- A linear module's slot is closed by a steel strip, 40 x 0.15 mm, held down by magnets. This part, inside the carriage, lifts the strip over the carriage's neck as it travels.
- Datum: the carriage's middle and the strip's resting underside.
- It stands on a table floor 56 long, 5.3 above the datum, in a channel 43 wide. The floor can take M3 threads.
- The strip leaves its rest 77 from the middle on each side and must rise at 10 degrees. A cover lies 18 above the datum.
- Strip stress in bending: at most 400 MPa.
- Sliding at up to 5 m/s, both ways, dry, with some dust. The strip must never touch metal as the part wears.
- 200 a year.

Steel strip sliding dry at 5 m/s calls for a slippery plastic that can be machined smooth, so this is acetal.

The strip's own line sets the profile. At 10 degrees from 77 mm out, it is 8.6 mm up at the floor's ends and reaches the crown, 11 mm up, 14.6 mm from the middle. The guide follows that line with two ramps and a flat crown. Where they meet, a 40 mm radius keeps the strip at 200,000 x 0.15 / 80 = 375 MPa. The ends are rounded 2 mm, so that no edge scrapes.

It is 41 mm wide: half a millimetre beyond the strip on each side, and 1 mm clear of the channel's walls.

Two M3 countersunk screws hold it through the crown. Their heads are sunk 1.2 mm, and that is the wear allowed before the strip could meet steel.

It is milled standing on its side, so ramps and crown are one finishing pass along the strip's way.

The model, in build123d:

```python
"""Strip guide. The strip slides on its two ramps and its crown.

x = 0 is the carriage's middle. z = 0 is the module's underside, so the strip's resting underside is at STRIP_Z = 63.7.
"""

import math
from dataclasses import dataclass
from build123d import *

HEIGHT = 64
FLOOR_Z, FLOOR_L = 69, 56
STRIP_W = 40
STRIP_Z = HEIGHT - 0.3
RAMP_ANGLE, RAMP_FOOT, RAMP_TOP, RAMP_R = 10, 77, 74.7, 40  # the strip's way over the neck, 375 MPa in the bends
RAMP_SLOPE = math.tan(math.radians(RAMP_ANGLE))
RAMP_HEAD = RAMP_FOOT - (RAMP_TOP - STRIP_Z) / RAMP_SLOPE
GUIDE_WEAR = 1.2  # the strip guide's screws are sunk this far
THREAD_PITCH = {3: 0.5, 4: 0.7, 5: 0.8}
DRILL_POINT = 140


@dataclass
class Holes:
    """Like holes: their mouths, the way they go in, and their sizes."""

    at: list
    way: tuple
    d: float
    depth: float
    through: bool = False
    thread: float = 0  # length of thread; d is then its size
    reamed: float = 0  # length reamed to d
    counterbore: tuple = ()  # diameter, depth
    countersink: float = 0

    @property
    def drill(self):
        return round(self.d - THREAD_PITCH[self.d] if self.thread else self.d - 0.2 if self.reamed else self.d, 1)


NZ = (0, 0, -1)
SIDES = (-1, 1)
GUIDE_SCREWS = Holes([(0, s * 14.5, RAMP_TOP) for s in SIDES], NZ, 3.4, RAMP_TOP - FLOOR_Z, through=True, countersink=6.7 + 2 * GUIDE_WEAR)


def drill(*groups):
    """Cuts holes in the piece being built."""
    for h in groups:
        sunk = h.counterbore[1] if h.counterbore else 0
        with Locations(*[Plane(at, z_dir=h.way).location for at in h.at]):
            if h.counterbore:
                rod(*h.counterbore, mode=Mode.SUBTRACT)
            if h.d:
                rod(h.drill, h.depth, mode=Mode.SUBTRACT)
            if h.thread or h.reamed:
                rod(h.d, h.thread or h.reamed, mode=Mode.SUBTRACT)
            if h.countersink:
                with Locations((0, 0, sunk)):
                    Cone(h.countersink / 2, h.d / 2, (h.countersink - h.d) / 2, align=STANDING, mode=Mode.SUBTRACT)
            if h.d and not h.through:
                with Locations((0, 0, h.depth)):
                    Cone(h.drill / 2, 0, h.drill / 2 / math.tan(math.radians(DRILL_POINT / 2)), align=STANDING, mode=Mode.SUBTRACT)


STANDING = (Align.CENTER, Align.CENTER, Align.MIN)


def rod(d, length, z=0, mode=Mode.ADD):
    """A cylinder that stands on height z."""
    with Locations((0, 0, z)):
        Cylinder(d / 2, length, align=STANDING, mode=mode)


def outline(points, radius=0, mirrored=False):
    """A sketch through corner points; mirrored: they are its right half."""
    points = [*points, *[(-u, v) for u, v in reversed(points)]] if mirrored else points
    with BuildSketch() as sketch:
        with BuildLine():
            Polyline(*points, close=True)
        make_face()
        if radius:
            fillet(sketch.vertices(), radius)
    return sketch.sketch


end = FLOOR_L / 2
with BuildPart() as guide:
    with BuildSketch(Plane.XZ) as side:
        add(outline([(end, FLOOR_Z), (end, STRIP_Z + (RAMP_FOOT - end) * RAMP_SLOPE), (RAMP_HEAD, RAMP_TOP)], mirrored=True))
        noses, crown = side.vertices().group_by(Axis.Y)[1:]
        fillet(crown, RAMP_R)
        fillet(noses, 2)
    extrude(amount=STRIP_W / 2 + 0.5, both=True)
    drill(GUIDE_SCREWS)

result = guide.part
```
